This wheel guides one end of a pool robot's rubber track and passes drive to a brush. The track's other wheel is toothed, and the phase between the two is not controlled.

Distances run outward from the back of the gear case, on the wheel's axis.

- Track: inner face at radius 63 mm, from 15.5 to 55.5. It has a guide rib, 3.7 mm high, from 33 to 38, and teeth, 3.4 mm high, from there to 50.
- Two pinions inside the wheel, 38 mm off its axis: 14 teeth, module 2, 20°, profile shift 0.3. Both cover 17 to 24.
- Bush: 23 mm outside, from 25 to 45, with a 30 mm flange on the inner side.
- The gear case ends at 14.5; an axle cap, 34 mm across, begins at 45.3; the side cover's rim begins at 56.5.
- Radial load up to 300 N when the track jams in reverse, torque up to 9.5 N m, 24 rpm.
- Runs flooded, with grit and no grease.
- 60,000 a year.

Gear teeth that run wet and ungreased point to acetal, and moulding puts ring gear, rim and hub in one piece.

With 38 mm between centres and 14-tooth pinions, the ring needs 52 teeth. It is 8 mm wide, from 17 to 25. At 9.5 N m the teeth carry 9.5 / 0.052 = 183 N.

Because the phase is free, the rim must never meet the track's teeth. One groove from 32.5 to 50.5, with its floor at radius 59 mm, lets rib and teeth run through with 0.3 mm under the rib. The track rides on a plain rim inboard of the groove and on a narrow flange outboard, both at radius 63. The groove's inner wall guides the rib.

A 3 mm web joins ring and hub. Six windows lighten it, and six spokes, 2.2 mm thick, carry the track's pull from the rim to the bush. Mould jaws open sideways to free the groove.

The part in FreeCAD (millimetres):

```python
"""Front wheel."""

import math
import FreeCAD as App
import Part
from FreeCAD import Vector

DRAFT = 0.6
WHEEL_R = 63
TRACK_Z = 15.5
TRACK_W = 40
GUIDE_W, GUIDE_H = 5, 3.7  # the track's inner rib
TRACK_MID = TRACK_Z + TRACK_W / 2
FLANGE_FACE = 53.3
FLANGE_FROM = 50.5
GROOVE_R, GROOVE_Z = WHEEL_R - GUIDE_H - 0.3, (TRACK_MID - GUIDE_W / 2 - 0.5, TRACK_MID + GUIDE_W / 2 + 0.5)
MODULE, PRESSURE_ANGLE, BACKLASH, SHIFT = 2, 20, 0.3, 0.3
RING_TEETH = 52
GEAR_W = 8
RING_Z = 17
WHEEL_BUSH = (20, 23, 21.5, 30, 1.5)
WEB_Z = RING_Z + GEAR_W
HUB_END = WEB_Z + WHEEL_BUSH[2] - WHEEL_BUSH[4]
ORIGIN, AXIS = Vector(0, 0, 0), Vector(0, 0, 1)


def lean(height, angle=DRAFT):
    return abs(height) * math.tan(math.radians(angle))


def outline(x0, x1, y0, y1, z):
    """A level rectangle."""
    return Part.makePolygon([Vector(x0, y0, z), Vector(x1, y0, z), Vector(x1, y1, z), Vector(x0, y1, z), Vector(x0, y0, z)])


def block(x0, x1, y0, y1, z0, z1):
    """A rib of these sizes at z0 that narrows toward z1."""
    d = lean(z1 - z0)
    return Part.makeLoft([outline(x0, x1, y0, y1, z0), outline(x0 + d, x1 - d, y0 + d, y1 - d, z1)], True, True)


def turned(points):
    """A section of (radius, z) turned about z."""
    section = Part.makePolygon([Vector(r, 0, z) for r, z in points + points[:1]])
    return Part.Face(section).revolve(ORIGIN, AXIS, 360)


def gear_outline(teeth, shift, thin, tip, root, z):
    """Involute teeth, the first on +x; each flank is the arc through three of its points."""
    pitch, alpha = MODULE * teeth / 2, math.radians(PRESSURE_ANGLE)
    base, top, low = pitch * math.cos(alpha), pitch + MODULE * (tip + shift), pitch - MODULE * (root - shift)

    def involute(r):
        return math.tan(math.acos(base / r)) - math.acos(base / r)

    def half(r):
        return (MODULE * (math.pi / 2 + 2 * shift * math.tan(alpha)) - thin) / (2 * pitch) + involute(pitch) - involute(r)

    def at(r, a):
        return Vector(r * math.cos(a), r * math.sin(a), z)

    radii = (low, (low + top) / 2, top)
    edges = []
    for k in range(teeth):
        a = k * math.tau / teeth
        rise = [at(r, a - half(r)) for r in radii]
        fall = [at(r, a + half(r)) for r in radii[::-1]]
        following = at(low, a + math.tau / teeth - half(low))
        edges += [
            Part.Arc(*rise).toShape(),
            Part.LineSegment(rise[-1], fall[0]).toShape(),
            Part.Arc(*fall).toShape(),
            Part.LineSegment(fall[-1], following).toShape(),
        ]
    return Part.Wire(edges)


outer_rim = [(GROOVE_R - 2.8, FLANGE_FACE), (WHEEL_R - 1, FLANGE_FACE), (WHEEL_R, FLANGE_FACE - 1), (WHEEL_R, FLANGE_FROM + 0.2), (GROOVE_R, FLANGE_FROM)]

ring, hub = MODULE * (RING_TEETH / 2 + 1.25 + SHIFT), WHEEL_BUSH[1] / 2
web, inner, (g0, g1) = WEB_Z + 3, RING_Z - 0.5, GROOVE_Z
wheel = turned([(0, WEB_Z), (0, HUB_END), (hub + 2.7, HUB_END), (hub + 3, web), (GROOVE_R - 3.2, web), *outer_rim, (GROOVE_R, g0), (WHEEL_R, g0 - 0.2), (WHEEL_R, inner), (WHEEL_R - 2.5, inner), (WHEEL_R - 2.7, g0 - 2.7), (ring + 2.6, g0 - 2.7), (ring + 2.4, RING_Z), (ring - 6, RING_Z), (ring - 6, WEB_Z)])
gear = Part.Face(gear_outline(RING_TEETH, SHIFT, -BACKLASH / 2, 1.25, 0.95, RING_Z)).extrude(Vector(0, 0, GEAR_W))
wheel = wheel.cut(gear)
wheel = wheel.cut(Part.makeCylinder(hub, HUB_END - WEB_Z, Vector(0, 0, WEB_Z)))

corners = [(20, -5.5), (41, -17), (41, 17), (20, 5.5)]
window = Part.Face(Part.makePolygon([Vector(x, y, WEB_Z) for x, y in corners + corners[:1]])).extrude(Vector(0, 0, 3))
window = window.makeFillet(4, [e for e in window.Edges if e.BoundBox.ZLength > 1])
for k in range(6):
    wheel = wheel.cut(window.rotated(ORIGIN, AXIS, 60 * k))

spoke = block(hub + 2, GROOVE_R - 2, -1.1, 1.1, web, g1 + 2)
wheel = wheel.multiFuse([spoke.rotated(ORIGIN, AXIS, 30 + 60 * k) for k in range(6)])  # spokes

result = wheel.removeSplitter()
Part.show(result)
```
